Design the cover that keeps splashes out of a USB A socket in the front wall of a laboratory instrument, and that stays on the instrument when opened; we need 2,000 a year. Measured from the centre of the socket's mouth, which is 12.5 x 5.1 mm, the contact tongue is 1.84 mm thick and starts 0.64 mm below the mouth's upper side, the socket's 19 x 12 mm flange stands 1 mm proud of the wall, and a 3.1 mm hole for the tether goes through the 3 mm wall 34 mm to the left. An overhanging panel begins 11 mm above the centre, the bench lies 40 mm below it and the wall ends 47 mm to the right; fingers open the cover often, and it meets drops of methanol.

One soft moulding can be cover, plug and tether at once, so the flap is TPE. It is 67 x 18 x 5 mm, hollowed from behind to leave a 2 mm front; the hollow clears the socket's flange.

A blade on the back goes into the mouth below the contact tongue. It is 2.4 mm thick at its root, where the socket has 2.6 mm of room, so it clears the tongue. The contacts are springs that bow out below the tongue, and the blade can touch them, but it bends them less than a plug does, and TPE doesn't conduct. Its width does the holding: 12.7 mm at the root, tapering slightly, against a mouth of 12.5.

The tether is a 3 mm stud with a 4 mm barb. The barb squeezes through the 3.1 mm hole and opens behind the wall. Pull the blade out, and the flap bends clear and turns down on the stud by 37 degrees: then its far end, 59 mm from the stud, stands on the bench. That clears the grip of a USB plug, up to 16 x 8 mm, by 3 mm. It is why the flap reaches 42 mm to the left of the socket's centre but only 25 mm to the right. With 42 mm on both sides it would stand on the bench after 27 degrees, and the grip would still run 1 mm into its edge.

The mould parts at the rim. The barb is an undercut, but the material is soft enough to strip it from the core.

The part in build123d (millimetres):

```python
"""Port flap. Soft cover of the front USB socket; z points to the user."""

from build123d import *

SUB = Mode.SUBTRACT
FINE_DRAFT = 0.6  # degrees, on the blade
WALL = 3
USB_MOUTH = (12.5, 5.1)
FLAP_W, FLAP_H, FLAP_D = 67, 18, 5
FLAP_X = -8.5  # the flap's middle; its right end, at 25, meets the bench only when the opened flap is clear of a plug's grip
TETHER_X, TETHER_D, TETHER_BARB = -34, 3, 4  # a barbed stud in the front wall keeps the opened flap


def turn(outside, inside=None, mode=Mode.ADD):
    """A body of revolution about z from its (diameter, z) corners, outside and inside, each listed upward."""
    inside = inside or [(0, outside[0][1]), (0, outside[-1][1])]
    if inside[0][0] == 0 and inside[0][1] != outside[0][1]:
        inside = [(0, outside[0][1]), *inside]
    corners = list(dict.fromkeys((d / 2, z) for d, z in [*outside, *inside[::-1]]))
    with BuildPart(mode=Mode.PRIVATE) as ring:
        with BuildSketch(Plane.XZ):
            Polygon(*corners, align=None)
        revolve(axis=Axis.Z)
    add(ring.part, mode=mode)


def slab(wide, long, root, tip, radius=0, draft=0, at=(0, 0), mode=Mode.ADD):
    """A block or pocket that is wide x long at the height root and narrows toward tip."""
    with BuildPart(mode=Mode.PRIVATE) as block:
        with BuildSketch(Plane.XY.offset(root)) as plan, Locations(at):
            RectangleRounded(wide, long, radius) if radius else Rectangle(wide, long)
        face = plan.sketch.face().moved(Pos(0, 0, root - plan.sketch.face().center().Z))
        extrude(face if tip > root else -face, abs(tip - root), taper=draft)
    add(block.part, mode=mode)


with BuildPart() as flap:
    slab(FLAP_W, FLAP_H, 0, FLAP_D, 6, 3, (FLAP_X, 0))
    fillet(flap.edges().group_by(Axis.Z)[-1], 2)
    slab(FLAP_W - 4, FLAP_H - 4, 0, FLAP_D - 2, 4, 3, (FLAP_X, 0), SUB)
    slab(USB_MOUTH[0] + 0.2, 2.4, FLAP_D - 2, -4, draft=FINE_DRAFT, at=(0, 1.25 - USB_MOUTH[1] / 2))  # this blade wedges in the USB A socket, under its tongue
    behind = -WALL - 0.4
    with Locations((TETHER_X, 0)):
        turn([(TETHER_D - 1, behind - 3), (TETHER_BARB, behind - 0.4), (TETHER_BARB, behind), (TETHER_D - 0.15, behind), (TETHER_D, FLAP_D - 2)])

result = flap.part
```
